A small robot arm needs the piece that joins its elbow drive to the forearm tube. Distances are from the drive's seam plane and from its axis.

- Drive's output: 68 mm spigot, from 1.5 to 11 behind the seam, with six radial M3 threads 6.25 behind it, the first 30° from the tube's direction. A 3 mm pin stands out 3.5 behind the seam, on the tube's side. Its centre, 55 across, and screw heads reach 22.
- A rubber band covers the first 11 mm and needs a 73 mm seat.
- Tube: axis 40 behind the seam and square to the drive's; end 50 from the drive's axis. Outside 50, bore 45 for 14.5 mm; six radial M3 screws 6 from its end, and a 3 mm notch on the seam's side, for a pin 2.2 from the end.
- A 3.2 mm cable runs from drive to tube, inside.
- Peak torque 54 N m about the drive's axis.
- 200 a year.

Two hollow cylinders meet at a right angle, and one end is closed. From solid, that is mostly chips, and a die wouldn't be paid off by 200 pieces. I cast it in A356 by the investment process, then bore, turn, mill, drill, ream, tap and paint it, with seat, notch, spigot and turned faces masked.

The body is 76 mm across and 72 deep, with 5 mm of wall and a 4 mm end rounded to 24 mm. Nothing has to be reached from behind, so it needs no cap. Only the 68 mm seat is bored, 10 mm deep, and the rim around it is cast at 73 for the band. A notch in the rim, milled 3.04 mm wide, takes the drive's 3 mm pin.

The branch ends in a spigot of 44.9 mm with a 37 mm bore, which the cable passes easily. Its 0.1 mm of play in the tube is finer than casting holds, so the spigot, its shoulder and the body's front face are cast with 1 mm of stock and turned. The peak torque bends it: 54,000 N mm / 4790 mm³ = 11 MPa, and about 13 across the threaded holes. The walls follow from casting and thread depth. A 2 mm fillet blends branch and body.

CAD program (FreeCAD, mm):

```python
"""Elbow."""

import FreeCAD as App
import Part
from FreeCAD import Vector
from math import cos, radians, sin, sqrt

X, Y, Z = Vector(1, 0, 0), Vector(0, 1, 0), Vector(0, 0, 1)
D, RIM, SEAT, SCREWS = 76, 73, 68, 6
COLLAR = 1.5
BAND = 11
RIM_SCREW = 6.25
SUNK = 0.25
FLANGE_SEAT = BAND + 0.5
KEY_PIN = (3, 6)
TUBE_KEY_Z = 2.2
NOTCH_W = 3.04
NOTCH_DEPTH = 4
LINK_WALL = 2.5
LINK_SPIGOT = 14
LINK_BAND = 12
FORE_TUBE = 50
BACK, AXIS, BRANCH, SHOULDER, DOME, BLEND = -72, -40, 52, 50, 24, 2
CLEAR = 3.4


def lathe(*corners, dome=0):
    """Revolves corners (diameter, z) about the z axis, the last but one rounded by `dome`."""
    points = [Vector(d / 2, 0, z) for d, z in corners]
    if dome:
        corner = points[-2]
        start, end = corner + Z * dome, corner - X * dome
        middle = corner + (Z - X) * (dome * (1 - sqrt(0.5)))
        wire = Part.Wire([
            *Part.makePolygon([*points[:-2], start]).Edges,
            Part.Arc(start, middle, end).toShape(),
            *Part.makePolygon([end, points[-1], points[0]]).Edges,
        ])
    else:
        wire = Part.makePolygon([*points, points[0]])
    return Part.Face(wire).revolve(Vector(0, 0, 0), Z, 360)


def spokes(count):
    angles = [radians((180 + 360 * k) / count) for k in range(count)]
    return [Vector(cos(a), sin(a), 0) for a in angles]


def rim_holes():
    """The radial screws under a band, countersunk in the rim."""
    sink = 6.72 + 2 * SUNK
    holes = []
    for way in spokes(SCREWS):
        tool = lathe((0, -0.5), (sink + 1, -0.5), (CLEAR, (sink - CLEAR) / 2), (CLEAR, 4), (0, 4))
        place = App.Placement(way * (RIM / 2) - Z * RIM_SCREW, App.Rotation(Z, way * -1))
        holes.append(tool.transformed(place.toMatrix()))
    return holes


def spigot_holes(place):
    """The link screws, and the hole for a radial pin, on the x axis of the spigot."""
    r = FORE_TUBE / 2 - LINK_WALL
    holes = [Part.makeCylinder(3 / 2, 5.5, way * r + Z * (SHOULDER + LINK_BAND / 2), way * -1) for way in spokes(6)]
    holes.append(Part.makeCylinder((KEY_PIN[0] - 0.02) / 2, 5.5, Vector(r, 0, SHOULDER + TUBE_KEY_Z), X * -1))
    return [hole.transformed(place.toMatrix()) for hole in holes]


# A place on the branch of the housing, z pointing out of it and x along the housing's axis
branch = App.Placement(Vector(0, 0, AXIS), App.Rotation(Z, Y * -1, X))
end = SHOULDER + LINK_SPIGOT
spigot = FORE_TUBE - 2 * LINK_WALL - 0.1
branch_bore = FORE_TUBE - 2 * LINK_WALL - 8

body = lathe((0, -COLLAR), (RIM, -COLLAR), (RIM, -BAND), (D, -BAND), (D, BACK), (0, BACK), dome=DOME)
arm = lathe((0, 0), (BRANCH, 0), (BRANCH, SHOULDER), (spigot, SHOULDER), (spigot, end - 0.5), (spigot - 1, end), (0, end))
casting = body.fuse(arm.transformed(branch.toMatrix()))
# The seam between the body and the branch
casting = casting.makeFillet(BLEND, [e for e in casting.Edges if isinstance(e.Curve, Part.BSplineCurve)])

# The room along the housing's axis, and the bore of the branch
room = lathe((0, -COLLAR), (SEAT - 2, -COLLAR), (SEAT - 2, BACK + 4), (0, BACK + 4), dome=DOME - 5)
casting = casting.cut(room)
casting = casting.cut(Part.makeCylinder(branch_bore / 2, end, Vector(0, 0, AXIS), X))

# The seat, and the key notch through its rim
seat = lathe((0, -COLLAR), (SEAT + 0.8, -COLLAR), (SEAT, -COLLAR - 0.4), (SEAT, -FLANGE_SEAT), (0, -FLANGE_SEAT))
notch = Part.makeBox(12, NOTCH_W, NOTCH_DEPTH, Vector(RIM / 2 - 6, -NOTCH_W / 2, -COLLAR - NOTCH_DEPTH))
housing = casting.cut(seat).cut(notch)

for tool in [*rim_holes(), *spigot_holes(branch)]:
    housing = housing.cut(tool)

result = housing
Part.show(result)
```
